- Job: hang one end of a 27 kg switch box on the two rails of an overhead bus duct.
- Datum: the box's end wall (x outward), the duct's middle (y), the box's back (z, positive away from the duct).
- Wall: M6 nuts at y ±60 and ±40, all at z 30. A 3 mm plate, which is a second foot on the rails, lies between wall and hanger.
- Rails: 167.5 over, faces at z -30; on some ducts up to 9.6 higher, in steps of 3.2.
- Two hooks, 15 wide, hang on M6 bolts under the hanger and rise to z 2 at the most. The bolts stand at x 17, y ±79, and must slide 11 outward to pass the rails.
- Each bolt pulls 2.5 kN toward the duct.
- Indoors; 3,000 a year.

The hooks pull at x 17, so the hanger needs a foot beyond them; with the plate at the wall, they then pull between two feet. One strip of 3 mm S355, 195 mm wide, does it with two bends: a leg on the wall, a shelf over the hooks, and an outer leg 31 mm out. Laser and brake suit 3,000 a year.

Each hook loads the middle of a 25 mm span: 2,500 x 25 / 4 = 15.6 N m. From the bolt's 12 mm washer the load spreads at about 45 degrees, to 37 mm at the legs; at the middle the slot leaves 19 mm of that. The bends hold the shelf's ends, so legs and middle share the moment: 15,600 / ((37 + 19) x 3 x 3 / 6) is about 190 MPa. S355 yields at 355, so the shelf holds 2.5 kN, which is 3 N m on the bolt. It would bend under the 8 kN that the usual 10 N m for M6 gives, so the hook bolts must be tightened to 3 N m only.

The outer leg is notched 168.3 mm wide, so it sits on the rails and straddles them by 10 mm. Slots 6.6 mm wide let the hook bolts slide. Two rows of holes, staggered by 3.2 mm, give four heights with the same nuts. Powder coat finishes it.

The part in CadQuery (millimetres):

```python
"""Hanger. Here x points into the box, so the brief's x 17 is -17; y and z are as in the brief."""

import cadquery as cq

STRIP = 3
M6_HOLE = 6.6
SIDES = (-1, 1)
RAILS = 167.5
RAIL_Z = -30
HANGER_WIDTH, HANGER_TOP, SHELF, HANGER_OUT, HANGER_FOOT = 195, 42, 5, 31, -40
HANGER_BOLTS, HANGER_Z, HANGER_STEP = (60, 40), 30, 3.2
HOOK_X = 17
HOOK_Y = 79
HOOK_SLIDE = 11

near = cq.selectors.NearestToPointSelector

# bent sheet; the inside radius is one thickness
hanger = (
    cq.Workplane("XZ")
    .polyline([
        (-STRIP, HANGER_TOP),
        (-STRIP, SHELF - STRIP),
        (STRIP - HANGER_OUT, SHELF - STRIP),
        (STRIP - HANGER_OUT, HANGER_FOOT),
        (-HANGER_OUT, HANGER_FOOT),
        (-HANGER_OUT, SHELF),
        (-2 * STRIP, SHELF),
        (-2 * STRIP, HANGER_TOP),
    ])
    .close()
    .extrude(HANGER_WIDTH / 2, both=True)
    .edges(near((-STRIP, 0, SHELF - STRIP)) + near((-HANGER_OUT, 0, SHELF)))
    .fillet(2 * STRIP)
    .edges(near((-2 * STRIP, 0, SHELF)) + near((STRIP - HANGER_OUT, 0, SHELF - STRIP)))
    .fillet(STRIP)
)

# the notch that sits on the duct's rails
notch = (
    cq.Workplane("YZ")
    .center(0, RAIL_Z - 10)
    .rect(RAILS + 0.8, 20)
    .extrude(-HANGER_OUT)
    .edges("|X")
    .fillet(0.6)
)
hanger = hanger.cut(notch)

# two rows of bolt holes, which raise it step by step for higher rails
for n in (0, 2):
    bolts = (
        cq.Workplane("YZ")
        .pushPoints([
            (s * y, HANGER_Z - (n + k) * HANGER_STEP)
            for k, y in enumerate(HANGER_BOLTS)
            for s in SIDES
        ])
        .circle(6.8 / 2)
        .extrude(-HANGER_OUT)
    )
    hanger = hanger.cut(bolts)

# the hooks slide outward to pass the rails
slots = (
    cq.Workplane("XY")
    .pushPoints([(-HOOK_X, s * (HOOK_Y + HOOK_SLIDE / 2)) for s in SIDES])
    .slot2D(HOOK_SLIDE + M6_HOLE, M6_HOLE, 90)
    .extrude(SHELF)
)
result = hanger.cut(slots)
```
